- Fills the gap between a welded arch's foot and the upright rim of the shelf that it straddles. There is one gap on each side of each foot.
- Datum: the middle bolt. M10 bolts lie in a row at -101, 0 and +101 mm. The outer rim uses all three, the inner rim only two next to each other.
- The foot has 13 mm holes, so the bolts may sit off centre.
- The rim's top edge is 14 mm above the bolts; its lower bend starts 21 mm below them.
- Nominal gap: 2 mm. Both neighbours are large weldments, so the real gap differs from one vehicle to the next.
- Load: the bolts' clamping force; the joint holds by friction.
- Outdoors; 800 a year.

A gap that varies is best filled with flat plates, left out, doubled or swapped for thinner ones at assembly. So the shim is plain 2 mm S235, laser cut, and hard enough not to creep under the bolts as plastic would.

It is 242 x 32 mm. The height runs from 12 mm above the bolts to 20 mm below, which stays under the rim's top edge and just clear of the bend, where the rim curves away and would no longer back the shim. One long plate for the whole row keeps the joint flat; loose washers would have to be held in the gap one by one while the bolts go in.

All three holes are cut in every shim. On the inner rim one stays empty, but one part then fits all four places. They are 13 mm, like the foot's own, so the shim follows the bolts wherever these end up. Zinc plating is used because it is thin, and does not settle under clamping force as thick paint would.

The model, in build123d:

```python
"""Foot shim. Pushed up between an arch foot and the rim; thinner or doubled where the weldments stray.
The origin is the vehicle's: the middle bolt lies at x = 1200, y = 372, and y points up."""

from build123d import *

SEAM_Z = 372
FOOT_HOLES_X = (1099, 1200, 1301)
FOOT_SHIM_T = 2
FOOT_HOLE = 13
CUT = Mode.SUBTRACT

with BuildPart() as part:
    with BuildSketch():
        with Locations((FOOT_HOLES_X[1], SEAM_Z - 4)):
            RectangleRounded(FOOT_HOLES_X[2] - FOOT_HOLES_X[0] + 40, 32, 3)
        with Locations(*[(x, SEAM_Z) for x in FOOT_HOLES_X]):
            Circle(FOOT_HOLE / 2, mode=CUT)
    extrude(amount=FOOT_SHIM_T)

result = part.part
```
